- Outer ring of an outrunner motor's rotor: it holds the magnets, closes their magnetic circuit and hangs from the bell.
- Datum: the lower end of the magnets, heights upward, on the motor's axis.
- Magnets: 28 in a cage, 66.94 mm outside, 62.8 mm inside, 15 mm high, 40 g, to be held at a set height.
- Bell: a rim of 67.96 mm from 18 to 20.5 mm, which enters from above.
- Stator inside: 62 mm across. Fixed flange below: 68 mm across, top face at -2.5 mm.
- Peak torque 2.3 N·m, up to 5,500 rpm.
- Outdoors, in spray mist. Mass counts, since it flies.
- 900 a year.

The ring must conduct flux from magnet to magnet, which rules out aluminium. Mild steel S235 does it and turns easily. It rusts, so the outside is painted and the bonding faces are masked.

The outside is 70 mm, which leaves a 1.5 mm wall behind the magnets. Their pull at full speed is small: 0.04 kg × 0.0325 m × (576 rad/s)² / 2π = 69 N of hoop tension, about 3 MPa over 22.5 mm².

Inside there are three steps. The magnets bond into a 67 mm bore and stand on a ledge of 65 mm, which sets their height without a jig and clears the stator by 1.5 mm. At the top a 68 mm seat takes the bell's rim and stops it at 18 mm. That joint carries 2.3 N·m / 0.034 m = 68 N over some 470 mm², 0.14 MPa, easy for adhesive. The lower edge ends 0.6 mm above the fixed flange.

CAD program (build123d, mm):

```python
"""Rotor ring, upright on the motor's axis. The brief's datum, the lower end of the magnets, lies at z = STATOR_Z."""

from build123d import *

STATOR_Z = 19.5
RING_D = 70
RING_BORE = 67
RING_Z = 17.6
RING_TOP = 40
RING_SEAT = 68
MAGNET_LEDGE = 65
BELL_Z = 37.5


def section(points):
    """Half a section of a round piece, from (radius, z) points."""
    with BuildSketch(Plane.XZ) as half:
        Polygon(*points, align=None)
    return half.sketch


RING_INSIDE = [(RING_SEAT / 2 + 0.2, RING_TOP), (RING_SEAT / 2, RING_TOP - 0.3), (RING_SEAT / 2, BELL_Z), (RING_BORE / 2, BELL_Z), (RING_BORE / 2, STATOR_Z), (MAGNET_LEDGE / 2, STATOR_Z), (MAGNET_LEDGE / 2, RING_Z)]
points = RING_INSIDE + [(RING_D / 2, RING_Z), (RING_D / 2, RING_TOP)]

with BuildPart() as part:
    revolve(section(points), Axis.Z)

result = part.part
```
